A robot's head tilts between two upright supports on a turning shaft. One design should serve both sides: 2,000 a year.

Datum: the shaft's axis and its flat top flange, 45 mm across.
- **Flange:** M4 threads 14 mm out and 10 mm ahead and behind; 3 mm dowels 13 mm out and 4 mm ahead and behind. Cables pass through a bore in its middle, 16 mm across at the mouth, which stays open.
- **Tilt axis:** 100 mm up. Its bush is 12 mm outside, with its collar bearing 25 mm out.
- **Stop rod:** 8 mm, 22 mm above the tilt axis, through both supports.
- **Tilt motor** on one side: four M3, 9 mm ahead and behind, 25 mm below and 8 mm above the tilt axis. A sensor on the other side uses two of these places.
- **Neck covers:** clamp a 2 mm tab with screws 34 mm out, 20 and 54 mm up. Its faces lie 3 and 5 mm behind the shaft's axis on the right, as seen from in front, and as far ahead of it on the left.

All of it stays inside a 42.5 mm radius. A leaning hand brings 8 N m fore and aft and 100 N down on each support. A hand that turns the head by an ear brings instead 7.5 N m about the shaft's axis, on the pair.

Two identical supports, one turned half round, halve the number of parts to cut and stock. So every hole pattern, motor and sensor alike, is in the piece.

It is 2 mm S355, laser cut and bent twice. The foot bends inward onto the flange, where the dowels fix its place and the screws only clamp. A tab bends outward for the neck covers and ends about 40 mm from the shaft's axis, inside the covers.

The seats of bush, rod and dowels are drilled and reamed in one jig after bending, since bending would shift them. They are masked for plating.

The tab's cut-out leaves 19 mm of upright beside its ends. There, 8 N m gives 8,000 / (2 × 19² / 6) = 66 MPa, and the off-centre 100 N adds about 10 MPa. A hand on an ear asks more. The supports stand 48 mm apart, so it pushes one forward and the other back at the tilt axis with 7,500 / 48 = 156 N. At the cut-out's lower end, 90 mm below, that makes 14 N m and 117 MPa, a third of the steel's yield strength of 355 MPa. Round the bush the plate is 36 mm wide. A narrower finger rises above it and leaves 5 mm round the rod.

The foot is the weak spot. It lies 100 mm below the tilt axis, where a hand on an ear makes 15.6 N m. Across the 36 mm upright that is a lift on one half and a push on the other, 24 mm apart, of 15,600 / 24 = 650 N each. The lifted half stands 6.5 mm beyond the edge of its screw's 7 mm head, and bends 18 mm of foot: 650 × 6.5 / (18 × 2² / 6) = 352 MPa, which leaves no margin to yield. So each foot needs a 4 mm steel bar under both screw heads, from the foot's inner end out to the bend, with holes for the dowels' ends and longer screws. It shortens the 6.5 mm to 3 mm, and the stress there falls to 163 MPa.

The model, in build123d:

```python
"""Yoke cheek, one of the two supports. The right cheek, about the shaft's axis; the left is the same piece turned half round.

Heights count from the ground: the flange's top is at z = 600, and the tilt axis at z = 700. The robot faces -y.
"""

import math
from build123d import *

TILT_Z = 700
SHEET = 2
NECK_PLATE_T = 3
CLEAR = {3: 3.4, 4: 4.5, 5: 5.5, 6: 6.6}  # clearance holes
DOWEL, DOWEL_SLIP, DOWEL_LEAD = (3, 8), 0.05, 0.3  # m6, pressed into one piece; the other's hole is reamed this much larger, countersunk, and masked for plating
NECK_PLATE_Z = 539
YOKE_BASE = 58
CHEEK_OUT, CHEEK_W, CHEEK_FOOT, CHEEK_SCREWS = 25, 36, 8.5, (14, 10)
CHEEK_DOWELS = (13, 4)
ROD_D = 8
ROD_R = 22
COVER_TAB_Y, COVER_TAB_Z, COVER_SCREW_X, COVER_SCREW_Z = 5, (612, 662), 34, (620, 654)
WORM_HOLES = [(y, z) for y in (-9, 9) for z in (-25, 8)]
BUSH = (10, 12, 7, 18, 1)  # bore, outside, length, flange, its thickness
X, Y, Z = Vector(1, 0, 0), Vector(0, 1, 0), Vector(0, 0, 1)
CUT, CLIP = Mode.SUBTRACT, Mode.INTERSECT
SIDES = (-1, 1)


def tan(degrees):
    return math.tan(math.radians(degrees))


def polar(radius, degrees):
    return radius * math.cos(math.radians(degrees)), radius * math.sin(math.radians(degrees))


def corners(width, height, at=(0, 0)):
    return [(at[0] + i * width / 2, at[1] + j * height / 2) for i in SIDES for j in SIDES]


def peg(at, way, length, d, draft=0.0):
    """A round of diameter d at its start that widens by its draft along its way."""
    plane = Plane(at, z_dir=way)
    return Solid.make_cone(d / 2, d / 2 + length * tan(draft), length, plane) if draft else Solid.make_cylinder(d / 2, length, plane)


def setback(angle, thickness=SHEET):
    """From the corner of a bend's outer faces to where it begins."""
    return 2 * thickness * tan(angle / 2)


def flange(corner, out, up, width, height, radius=3.0, thickness=SHEET, angle=90):
    """A bend and its leg. corner: where the outer faces of plate and leg would meet, at mid width; the plate ends its setback short of it."""
    t, back, rising = thickness, setback(angle, thickness), out * math.cos(math.radians(angle)) + up * math.sin(math.radians(angle))
    with BuildPart() as bent:
        with BuildSketch(Plane(corner, x_dir=out, z_dir=out.cross(up))):
            with Locations((-back, 2 * t)):
                Circle(2 * t)
                Circle(t, mode=CUT)
                Polygon((0, 0), (0, -4 * t), polar(4 * t, angle - 90), align=None, mode=CLIP)
            if height > back:
                with Locations(polar(back, angle)):
                    Rectangle(height - back, t, rotation=angle, align=(Align.MIN, Align.MIN))
        extrude(amount=width / 2, both=True)
        if radius and height > back:
            fillet(bent.edges().filter_by(Axis((0, 0, 0), rising.cross(out.cross(up)))).group_by(Axis((0, 0, 0), rising))[-1], radius)
    return bent.part


def holes(points, way, d, depth=SHEET):
    return [peg(point, way, depth, d) for point in points]


def dowel_leads(points, way):
    """Countersinks at the mouths of the holes that slide over dowels."""
    return [peg(point, way, DOWEL_LEAD, DOWEL[0] + DOWEL_SLIP + 2 * DOWEL_LEAD, -45) for point in points]


PAN_Z = NECK_PLATE_Z + NECK_PLATE_T


def drilled(groups):
    """A sketch of round holes from (diameter, places)."""
    with BuildSketch() as sketch:
        for d, places in groups:
            with Locations(list(places)):
                Circle(d / 2)
    return sketch.sketch


YOKE_Z = PAN_Z + YOKE_BASE
FOOT_SCREWS = corners(2 * CHEEK_SCREWS[0], 2 * CHEEK_SCREWS[1])
FOOT_DOWELS = corners(2 * CHEEK_DOWELS[0], 2 * CHEEK_DOWELS[1])
FOOT_PINS = [(x, y, YOKE_Z) for x, y in FOOT_DOWELS if x > 0]  # under the right cheek
ROD_HOLE, ROD_WALL = ROD_D + 0.1, 5

low, high = COVER_TAB_Z
with BuildPart() as cheek:
    with BuildSketch(Plane.YZ.offset(CHEEK_OUT)):
        with Locations((0, TILT_Z)):
            Circle(CHEEK_W / 2)
            Rectangle(CHEEK_W, TILT_Z - YOKE_Z - 2 * SHEET, align=(Align.CENTER, Align.MAX))
            SlotCenterPoint((0, 0), (0, ROD_R), ROD_D + 2 * ROD_WALL)
            add(drilled([(BUSH[1], [(0, 0)]), (ROD_HOLE, [(0, ROD_R)]), (CLEAR[3], WORM_HOLES)]), mode=CUT)
        with Locations((COVER_TAB_Y - 2 * SHEET, (low + high) / 2)):
            Rectangle(CHEEK_W, high - low + 2 * SHEET, align=(Align.MIN, Align.CENTER), mode=CUT)
    extrude(amount=-SHEET)
    add([flange((CHEEK_OUT, 0, YOKE_Z), -Z, -X, CHEEK_W, CHEEK_OUT - CHEEK_FOOT), flange((CHEEK_OUT - SHEET, COVER_TAB_Y, (low + high) / 2), Y, X, high - low, COVER_SCREW_X + 5.5 - CHEEK_OUT + SHEET)])
    add(holes([(x, y, YOKE_Z) for x, y in FOOT_SCREWS if x > 0], Z, CLEAR[4]) + holes([(COVER_SCREW_X, COVER_TAB_Y, z) for z in COVER_SCREW_Z], -Y, 4), mode=CUT)
    add(holes(FOOT_PINS, Z, DOWEL[0] + DOWEL_SLIP) + dowel_leads(FOOT_PINS, Z), mode=CUT)

result = cheek.part
```
